This pulley sits on the motor of a belt-driven drill press and sets its five speeds. Datum: motor axis, z = 0 at the start of the lowest belt track, shaft coming from below.

- Shaft: 14 in diameter, ending at z = 40, with a flat 1 deep from z = 4 upward. 1,420 rpm, 2.5 N m.
- Driven pulley, 355.5 away: pitch diameters 122, 106, 90.5, 75.5 and 60 from below, spaced 12.5, the first at z = 6.25.
- Spindle speeds wanted: about 490, 800, 1,200, 1,720 and 2,510 rpm.
- Belt: cogged V-belt, section Z, 10 x 6. It is moved by hand and must suit every step at the same centre distance.
- The pulley must come off from above with a hand tool.
- Quantity: 5,000 a year.

The wanted speeds, divided by 1,420 and multiplied by the driven diameters, give pitch diameters of 42, 60, 76.5, 91.5 and 106, growing upward as the other pulley shrinks. All five pairs need the same belt length within 0.5 mm. The 42 mm step is small for this section, which the cogged belt allows.

The shaft ends at 40, so the hub is only 42 long. Above and around it the large steps are hollowed from the top, which saves metal and keeps the wall under the grooves fairly even, at 5 mm or more.

An M6 set screw bears on the shaft's flat. It goes in through the floor of the second groove, where there is 15 mm of metal for its thread, and it ends below that floor, so the belt never touches it.

Gravity die casting in A356 forms steps and hollow. Bore and grooves are turned: 34 degrees up to 80 mm, 38 above.

CAD program (build123d, mm):

```python
"""Motor pulley."""

import math
from build123d import *

MOTOR_SHAFT_D = 14
SPINDLE_STEPS = (122, 106, 90.5, 75.5, 60)  # pitch diameters, from below
MOTOR_STEPS = (42, 60, 76.5, 91.5, 106)
STEP_H = 12.5
BELT_W = 10
BELT_OVER = 2.5
BELT_ANGLE = 38
GROOVE_DEEP = 10
SMALL_STEP, SMALL_GROOVE_ANGLE = 80, 34  # a belt that is bent so tightly closes its angle
PULLEY_H = STEP_H * len(SPINDLE_STEPS)
MOTOR_PULLEY_HOLLOW = [(13.5, 42, 2), (14.5, 30, 3), (22, 30, 3), (42, PULLEY_H)]
PULLEY_SCREW_Z, PULLEY_CHAMFER = 1.5 * STEP_H, 1
CUT = Mode.SUBTRACT
X = Vector(1, 0, 0)
Z = Vector(0, 0, 1)


def tan(angle):
    return math.tan(math.radians(angle))


def outline(corners, plane=Plane.XY, grow=0):
    """A closed sketch through corners (u, v) or (u, v, radius), grown all round if asked."""
    points, ends = [Vector(c[0], c[1]) for c in corners], []
    for k, corner in enumerate(corners):
        p = points[k]
        a, b = (points[k - 1] - p).normalized(), (points[(k + 1) % len(points)] - p).normalized()
        if len(corner) == 2:
            ends.append((p, None, p))
        else:
            r, half = corner[2], math.acos(a.dot(b)) / 2
            ends.append((p + a * (r / math.tan(half)), p + (a + b).normalized() * (r / math.sin(half) - r), p + b * (r / math.tan(half))))
    with BuildSketch(plane) as sketch:
        with BuildLine():
            for (start, middle, end), following in zip(ends, ends[1:] + ends[:1]):
                if middle is not None:
                    ThreePointArc(start, middle, end)
                if (following[0] - end).length > 1e-5:
                    Line(end, following[0])
        make_face()
        if grow:
            offset(amount=grow, kind=Kind.INTERSECTION)
    return sketch.sketch


def turned(profile, at=(0, 0, 0), way=Z, mode=Mode.ADD):
    """Revolves a profile of (r, z) or (r, z, radius) about an axis."""
    frame = Plane(origin=at, z_dir=way)
    return revolve(outline(profile, Plane(frame.origin, frame.x_dir, -frame.y_dir)), Axis(at, way), mode=mode)


def boss(at, way, d, length, taper=0, mode=Mode.ADD):
    turned([(0, 0), (d / 2, 0), (d / 2 - length * tan(taper), length), (0, length)], at, way, mode)


def bore(at, way, d, depth):
    boss(at, way, d, depth, mode=CUT)


def groove_angle(d):
    return SMALL_GROOVE_ANGLE if d <= SMALL_STEP else BELT_ANGLE


def pulley_rim(steps):
    """The outside of a stepped pulley, from below."""
    rim, top = [], BELT_W / 2
    for k, d in enumerate(steps):
        r, z, floor = d / 2 + BELT_OVER, (k + 0.5) * STEP_H, top - GROOVE_DEEP * tan(groove_angle(d) / 2)
        rim += [(r, z - STEP_H / 2), (r, z - top), (r - GROOVE_DEEP, z - floor), (r - GROOVE_DEEP, z + floor), (r, z + top), (r, z + STEP_H / 2)]
    return rim


r, c = MOTOR_SHAFT_D / 2, PULLEY_CHAMFER
with BuildPart() as pulley:
    turned(pulley_rim(MOTOR_STEPS) + MOTOR_PULLEY_HOLLOW[::-1] + [(r, MOTOR_PULLEY_HOLLOW[0][1]), (r, c), (r + c, 0)])
    bore((0, 0, PULLEY_SCREW_Z), X, 6, MOTOR_STEPS[1])

result = pulley.part
```
